The rear wheel of an ice robot swivels in a fork. This part joins the fork's two cheeks to the swivel stem above. Heights are from the underside of the stem's flange, lengths backward from the stem's axis.

- Stem: 60 mm flange with a 20 mm spigot reaching 4 mm down, and four 5.5 mm holes on a 46 mm circle at 45° to the direction of travel. A lead comes down through the stem's 10 mm bore.
- Cheeks: inner faces 92 mm apart, parallel, from 0 to 90 mm back. Each has three 6.6 mm holes at 23, 45 and 67 mm, 6 mm below datum.
- The wheel's axle lies 45 mm back; its tyre reaches to 16 mm below datum.
- Everything swings inside a hole of 114 mm radius.
- Load: 350 N upward at the wheel.
- The cheeks' axle bearings must line up.
- Cold, wet air; four a year.

The crown has to carry a 45 mm offset load and hold two cheeks parallel. A flat plate does both. I take 12 mm of 6061, which leaves 4 mm above the tyre and 3 mm of metal on each side of an M6 thread in the edge.

The outline is laser-cut, 94 by 126 mm, with 30 mm corners at the front; the width includes 1 mm a side for milling. A laser edge is not square enough to align bearings, so the two long edges are milled square and parallel, 92 mm apart, and then tapped, three M6 in each. That keeps the cheeks' faces parallel, but on screws 44 mm apart in 6.6 mm holes a cheek can still turn by 0.6 / 44, which is 1.8 mm at the axle, 130 mm below them. So the axle goes into both bearings first, and the six screws are tightened while it turns freely. The stem's spigot centres in a 20 mm bore, which also lets the lead through, and four M5 threads go right through the plate.

The wheel's moment is 350 N × 45 mm = 15.8 N m. Across the bore 72 mm of width remains, so the stress is 15,800 / (72 × 12² / 6) = 9 MPa. The plate is tumbled and anodised against the damp.

The part in FreeCAD (millimetres):

```python
"""Fork crown.

z is the height above the ice: the underside of the stem's flange is at z = 256.
y runs backward from the robot's front axle: the stem's axis is at x = 0, y = 590.
"""

import math

import FreeCAD as App
import Part
from FreeCAD import Vector

X, Z = Vector(1, 0, 0), Vector(0, 0, 1)


def polar(r, degrees):
    return r * math.cos(math.radians(degrees)), r * math.sin(math.radians(degrees))


def circle_of(count, across, z, first=0):
    return [(*polar(across / 2, first + 360 * k / count), z) for k in range(count)]


class Row:
    """Screws of one size. grip: what they clamp; way: the side they come from; seats: where their heads bear."""

    def __init__(self, size, length, grip, way, seats):
        self.size = size
        self.length = length
        self.grip = grip
        self.way = way
        self.seats = [Vector(*s) for s in seats]

    def moved(self, place):
        return Row(self.size, self.length, self.grip, self.way, [s + place for s in self.seats])

    def on(self, side):
        way = Vector(side * self.way.x, self.way.y, self.way.z)
        return Row(self.size, self.length, self.grip, way, [(side * s.x, s.y, s.z) for s in self.seats])


PITCH = {2.5: 0.45, 3: 0.5, 4: 0.7, 5: 0.8, 6: 1, 8: 1.25}  # ISO 261 coarse
WHEELBASE = 635
HUB_NOSE = -46
TRAIL = 45
SWIVEL_Y = WHEELBASE - TRAIL
FORK_X, FORK_T, FORK_W, CROWN_Z, CROWN_T = -HUB_NOSE, 15, 90, 244, 12
CROWN_TOP = CROWN_Z + CROWN_T
STEM_PILOT = 20
FORK_SCREWS = Row(6, 25, FORK_T, X, [(FORK_X + FORK_T, WHEELBASE + y, CROWN_Z + CROWN_T / 2) for y in (-22, 0, 22)])
STEM_SCREWS = Row(5, 16, 5, Z, circle_of(4, 46, CROWN_TOP + 5, 45))
SWIVEL = Vector(0, SWIVEL_Y, 0)


def bore(d, depth, seats, way=Z, start=0):
    """Round holes that go in against way, from start below each seat."""
    return [Part.makeCylinder(d / 2, depth, s - way * start, way * -1) for s in seats]


def tap(*rows, through=None):
    """Threads for these screws: through a plate that thick, or blind with the tap drill's room below."""
    holes = []
    for row in rows:
        depth = through or row.length - row.grip + 2
        holes += bore(row.size, depth, row.seats, row.way, row.grip)
        if not through:
            drill = round(row.size - PITCH[row.size] + 0.01, 1)
            holes += bore(drill, 3 * PITCH[row.size], row.seats, row.way, row.grip + depth)
    return holes


def upright_edges(shape, y):
    """The plate's corner edges at this y."""
    return [e for e in shape.Edges if abs(e.CenterOfMass.y - y) < 1e-4 and abs(e.Length - CROWN_T) < 1e-4]


front, back = SWIVEL_Y - 36, WHEELBASE + FORK_W / 2
crown = Part.makeBox(2 * FORK_X, back - front, CROWN_T, Vector(-FORK_X, front, CROWN_Z))
crown = crown.makeFillet(30, upright_edges(crown, front))
crown = crown.makeFillet(3, upright_edges(crown, back))

holes = bore(STEM_PILOT, CROWN_T, [Vector(0, SWIVEL_Y, CROWN_TOP)])
holes += tap(STEM_SCREWS.moved(SWIVEL), through=CROWN_T)
holes += tap(FORK_SCREWS, FORK_SCREWS.on(-1))
for hole in holes:
    crown = crown.cut(hole)

result = crown
Part.show(result)
```
